The shaft carries the rotor of a small servo motor that turns at 3,000 rpm with 3.8 N m at peak, and passes its torque to a sun gear; 240 are needed a year. From the encoder end, it takes an encoder hub of 6 mm bore at 0 to 8 mm, held by retaining compound, a brake disc of 10 mm bore with a flat 4 mm off the axis at 24 to 36 (1.5 N m), bearings of 15 x 32 x 9 mm at 41 and 104, a rotor of 20 H7 bore and 34 mm outside at 61 to 97, a grease seal's 15 mm lip within 114.5 to 119.5, and at 121 the gear's hexagonal stub, 9 mm across flats and 8 mm long, which retaining compound keeps from sliding out. It runs inside a sealed housing, and the rotor must keep its angle to the encoder.

Everything sits on one axis, so the shaft is turned from C45 and its seats are ground between centres. Without a centre hole the thin encoder end would have nothing to run on, so it has one of 1.6 mm, whose 3.35 mm mouth leaves 0.8 mm of the end face around it. The one in the gear's end serves until the socket is drilled there, after grinding. Diameters rise from each end to a 24 mm collar at 97 mm, so every part slides on from its own side.

The rotor is pressed against that collar on a 20.04 mm seat, without a key. Even 5 MPa of contact pressure would hold 0.1 x 5 x pi x 20² x 36 / 2 = 11 N m, against 3.8.

Bearing seats are 15.01 mm. The seal land is 14.96 mm, so the front bearing passes over it without scoring it. The lip runs there at 2.4 m/s. For that the land should have at least 45 HRC. Plain C45 is far softer, so the lip would wear a groove and let grease through. The land is therefore induction-hardened to at least 45 HRC, about 1 mm deep, and then ground without feed marks; the socket is cut afterwards, in the soft core.

The gear's stub enters a 9 mm hexagonal socket, 9 mm deep, with a round relief behind it for the broach. At the hexagon's corners 2.3 mm of wall remains, and 3.8 N m gives about 8 MPa of shear. A milled flat drives the brake disc. The encoder's hub is bonded to a 5.96 mm seat, so it keeps its angle too.

The part in FreeCAD (millimetres):

```python
"""Rotor shaft."""

import FreeCAD as App
import Part
from FreeCAD import Vector
import math

LEAD = 0.5
SLIP, PRESS, SEAT = 0.04, 0.02, 0.01  # taken off the encoder's seat and the seal land, taken off the brake's seat, added to a bearing's seat


def polar(r, angle):
    return r * math.cos(math.radians(angle)), r * math.sin(math.radians(angle))


def circle_of(d, count):
    return [polar(d / 2, k * 360 / count) for k in range(count)]


INNER_LEG_AT = 185
B6002 = (15, 32, 9)
FACE = 12
FLOAT = 0.25
SHIM_T = 0.5
CARRIER_T = 8
OUTPUT_T = 9
OUTPUT_HUB = 2
SUN_HEX = 9
PILOT_L = 2
THRUST_T = 1
INNER_BEARING_AT = INNER_LEG_AT + PILOT_L
OUTPUT_AT = INNER_BEARING_AT - OUTPUT_HUB - OUTPUT_T
STAGE_L = FACE + 2 * FLOAT + SHIM_T
CARRIER_AT = OUTPUT_AT - STAGE_L - THRUST_T - CARRIER_T
RING_AT = CARRIER_AT - STAGE_L
STACK = 36
STACK_AT = 81
ROTOR_BORE = 20
ROTOR_SEAT = ROTOR_BORE + 0.04  # r6 in the rotor's H7 bore: this fit alone carries the motor's torque
HOUSING_AT, FRONT_BEARING_AT, WAVE_T = 71, 124, 1.5
INPUT_SEAL = (15, 25, 5)
INPUT_SEAL_AT = RING_AT - THRUST_T - LEAD - INPUT_SEAL[2]
SEAL_LAND = INPUT_SEAL[0] - SLIP  # h11, so that the bearing slips over it without scoring it; induction-hardened for the lip, then ground
SHIELD_T = 8
SHIELD_NECK = 5
SHIELD_AT = HOUSING_AT - SHIELD_T - SHIELD_NECK
SPIGOT_L = 1.5  # the brake is centred in the shield's bearing bore, and the encoder in the brake
REAR_BEARING_AT = SHIELD_AT + SPIGOT_L + WAVE_T
BRAKE_L = 29
BRAKE_BORE = 10
BRAKE_FLAT = 4
BRAKE_AT = SHIELD_AT - BRAKE_L
ENCODER_L = 12
ENCODER_BORE = 6
ENCODER_AT = BRAKE_AT - ENCODER_L
TAIL_AT, ROTOR_COLLAR = ENCODER_AT + 3, 24
CENTRE_D, CENTRE_MOUTH, CENTRE_CONE, CENTRE_DEPTH = 1.6, 3.35, 1.52, 3.5  # centre hole for grinding, with a 60 degree cone
ROTOR_STEPS = (BRAKE_AT + 2, SHIELD_AT, REAR_BEARING_AT + B6002[2], STACK_AT + STACK, FRONT_BEARING_AT, INPUT_SEAL_AT - 1, RING_AT)


def half_section(*points):
    """The half section of a turned piece through (diameter, z) points; a third number chamfers that corner."""
    spot, outline = [Vector(p[0] / 2, 0, p[1]) for p in points], []
    for k, p in enumerate(points):
        near = (spot[k - 1], spot[(k + 1) % len(spot)])
        outline += [spot[k] + (q - spot[k]).normalize() * p[2] for q in near] if len(p) > 2 else [spot[k]]
    return Part.Face(Part.makePolygon(outline + outline[:1]))


def hexagon(across_flats, z):
    corners = [Vector(x, y, z) for x, y in circle_of(across_flats / math.cos(math.pi / 6), 6)]
    return Part.Face(Part.makePolygon(corners + corners[:1]))


def make_rotor_shaft():
    seat, rotor, brake, tail = B6002[0] + SEAT, ROTOR_SEAT, BRAKE_BORE - PRESS, ENCODER_BORE - SLIP
    step, rear, shoulder, collar, front, land, end = (at - TAIL_AT for at in ROTOR_STEPS)
    origin, axis = Vector(0, 0, 0), Vector(0, 0, 1)
    shaft = half_section((0, 0), (tail, 0, LEAD), (tail, step), (brake, step, LEAD), (brake, rear), (seat, rear, LEAD), (seat, shoulder), (rotor, shoulder, LEAD), (rotor, collar),
                         (ROTOR_COLLAR, collar), (ROTOR_COLLAR, front - 3), (ROTOR_BORE - 2, front - 3), (ROTOR_BORE - 2, front), (seat, front),
                         (seat, land), (SEAL_LAND, land), (SEAL_LAND, end, LEAD), (0, end)).revolve(origin, axis, 360)
    centre = half_section((0, 0), (CENTRE_MOUTH, 0), (CENTRE_D, CENTRE_CONE), (CENTRE_D, CENTRE_DEPTH), (0, CENTRE_DEPTH))
    shaft = shaft.cut(centre.revolve(origin, axis, 360))
    # the socket is cut after grinding, and takes this end's centre hole away
    shaft = shaft.cut(Part.makeCylinder(SUN_HEX / 2, CARRIER_T + 4, Vector(0, 0, end - CARRIER_T - 4)))
    shaft = shaft.cut(hexagon(SUN_HEX, end).extrude(Vector(0, 0, -CARRIER_T - 1)))
    # flat that drives the brake disc
    flat = Part.makeBox(BRAKE_BORE, BRAKE_BORE, rear - step - 2, Vector(BRAKE_FLAT, -BRAKE_BORE / 2, step))
    return shaft.cut(flat)


result = make_rotor_shaft()
Part.show(result)
```
